- Carries the drivers, fuses, contactor and control box of a battery robot, so that they can be wired on the bench and put in together.
- Datum: bay centre on the floor; x sideways, y rearward.
- Floor: 2 mm sheet, with M4 screws from below at (±96, -235) and (±96, 15).
- Free room: x ±119 between two gearboxes, y from -277 to 39.
- Units stand on top, held by M4 x 8 screws through 3 mm feet. Control box: (±65, -257) and (±65, -143). Three drivers: x -70, 0 and 70, at y -118 and -42. Fuse block: (-86, 5) and (2, 5). Contactor: (21, 5) and (79, 5).
- The units weigh about 1 kg; the drivers get warm.
- Damp, shaken on rough ground. 300 a year.

Fourteen screws come from above and four from below, and nobody can hold nuts under a plate that lies on the floor. So the plate itself is the nut: 6 mm 6061 with M4 threads right through. From above, 5 mm of each screw engage; from below, 6 mm. Neither stands out on the far side.

It measures 210 by 294 mm, which takes in every foot and leaves 14 mm to each gearbox. The corners are rounded to 6 mm.

Under the control box there is nothing to hold but its four feet, so a window of 116 by 84 mm saves 0.16 kg of about 1 kg. The rest stays solid under the drivers and spreads their heat into the floor.

Laser-cutting makes outline and window, and the holes are drilled and tapped in a jig. No bends are needed.

CAD program (build123d, mm):

```python
"""Electrics plate."""

from collections import namedtuple
from build123d import *

SIDES = (1, -1)                       # left (+x), right (-x)
ENDS = (-1, 1)                        # front (-y), rear (+y)
PITCH = {3: 0.5, 4: 0.7, 5: 0.8, 6: 1.0, 8: 1.25, 10: 1.5}
TRAY_HALF, TRAY_FROM, TRAY_TO, TRAY_T, TRAY_WINDOW = 105, -266, 28, 6, (116, 84)
TRAY_SCREWS = [(s * 96, y) for s in SIDES for y in (-235, 15)]
BOX_Y = -200
BOX_EAR_X, BOX_EAR_Y = 65, 57         # outside the sealed room
BOX_FEET = [(s * BOX_EAR_X, e * BOX_EAR_Y) for s in SIDES for e in ENDS]
DRIVER_XS = (70, -70, 0)
DRIVER_Y = -80
DRIVER_EAR = 38
FUSE_AT = (-42, 5)
FUSE_EAR = 44
CONTACTOR_AT = (50, 5)
CONTACTOR_EAR = 29
Bore = namedtuple("Bore", "at along d depth tap tap_depth pitch sink", defaults=(None,) * 4)
UP = (0, 0, 1)
DOWN = (0, 0, -1)


def tapped(size, at, along, depth):
    """A coarse thread, drilled three pitches deeper."""
    return Bore(at, along, round(size - PITCH[size] + 0.01, 1), depth + round(3 * PITCH[size]), size, depth)


DRIVER_SCREWS = [(x, DRIVER_Y + e * DRIVER_EAR) for x in DRIVER_XS for e in ENDS]
POWER_SCREWS = [(at[0] + s * ear, at[1]) for at, ear in ((FUSE_AT, FUSE_EAR), (CONTACTOR_AT, CONTACTOR_EAR)) for s in SIDES]
UNIT_SCREWS = [*[(x, y + BOX_Y) for x, y in BOX_FEET], *DRIVER_SCREWS, *POWER_SCREWS]
TRAY_HOLES = [tapped(4, (x, y, TRAY_T), DOWN, TRAY_T + 2) for x, y in TRAY_SCREWS + UNIT_SCREWS]
ON_FLOOR = (Align.CENTER, Align.CENTER, Align.MIN)


def at(point, z=UP, x=None):
    """A place whose z and x point the given ways."""
    return Plane(origin=point, z_dir=z, x_dir=x).location


def drill(bores):
    """Drills, taps and countersinks the part that is being built."""
    for b in bores:
        with Locations(at(b.at, b.along)):
            Cylinder(b.d / 2, b.depth, align=ON_FLOOR, mode=Mode.SUBTRACT)
            if b.tap:
                Cylinder(b.tap / 2, b.tap_depth, align=ON_FLOOR, mode=Mode.SUBTRACT)
            if b.sink:
                Cone(b.sink / 2, 0, b.sink / 2, align=ON_FLOOR, mode=Mode.SUBTRACT)
            with Locations((0, 0, b.depth)):
                Cone(b.d / 2, 0, 0.3 * b.d, align=ON_FLOOR, mode=Mode.SUBTRACT)


def tray_blank():
    with BuildSketch() as blank:
        with Locations((0, (TRAY_FROM + TRAY_TO) / 2)):
            RectangleRounded(2 * TRAY_HALF, TRAY_TO - TRAY_FROM, 6)
        with Locations((0, BOX_Y)):
            RectangleRounded(*TRAY_WINDOW, 10, mode=Mode.SUBTRACT)
    return blank.sketch


with BuildPart() as plate:
    extrude(tray_blank(), TRAY_T)
    drill(TRAY_HOLES)

result = plate.part
```
